The electronics of a 250 A breaker live on power taken from the current itself. Two equal core halves close an iron ring around the strap and through a finished 1,600-turn coil.

- Supply needed: 12 V at 50 Hz, from 250 A in the strap.
- Coil bobbin: bore 6.24 x 4.74 mm at its narrowest, 17.8 mm long, outside 20.5 mm high. The halves enter it from both ends.
- An insulating tunnel round the strap passes through the ring: 18.7 x 7.7 mm, its centre 18.8 mm below the bore's centre.
- The housing is 28.5 mm wide inside, and its floor lies 27.5 mm below the bore's centre.
- The parts are potted together.
- 360,000 halves a year, all from one tool.

Since the coil is already wound, the ring must open inside it. Each half is a C, and the two meet in the middle of the bore and again under the strap.

The bore allows a leg of 6 x 4.5 mm, 27 mm². At 1.5 T this gives 4.44 x 50 x 1,600 x 27 mm² x 1.5 T = 14 V, enough for a 12 V supply but with little in hand. Grain-oriented steel makes the most of so small a section, but only along its grain. The sheets are therefore stamped with the grain along the leg in the bore; the two uprights, about half of the ring, carry the flux across it and take more of the strap's current to magnetise. The halves are stacks of stamped 0.3 mm sheets, with the meeting faces ground to keep the air gaps small.

The window is 19 mm wide and 20.6 mm high, which clears the tunnel by about 0.15 mm at the sides and below. Together the halves are 28 mm wide and 29.6 mm high. The outer corners are rounded by 1.5 mm.

The model, in FreeCAD:

```python
"""Core half, lying flat with its sheets stacked along Z.

X = 0 is the plane where the halves meet. Y is the height above the breaker's back:
the bore's centre lies at Y = CT_Z, and the strap's underside at Y = PAD_Z."""

import FreeCAD as App
import Part
from FreeCAD import Vector

PAD_Z = 15
CT_Z = 36.3
CORE_STACK = 6
CORE_LEG = 4.5
WINDOW_X = 9.5

CORE_Z = (PAD_Z - 1.5 - CORE_LEG, CT_Z + CORE_LEG / 2)

x, (z0, z1) = WINDOW_X + CORE_LEG, CORE_Z

core = Part.makeBox(x, z1 - z0, CORE_STACK, Vector(0, z0, 0))
corners = [
    e for e in core.Edges
    if abs(e.CenterOfMass.x - x) < 0.01 and abs(e.CenterOfMass.z - CORE_STACK / 2) < 0.01
]
core = core.makeFillet(1.5, corners)

window = Part.makeBox(WINDOW_X, z1 - z0 - 2 * CORE_LEG, CORE_STACK, Vector(0, z0 + CORE_LEG, 0))

result = core.cut(window)
Part.show(result)
```
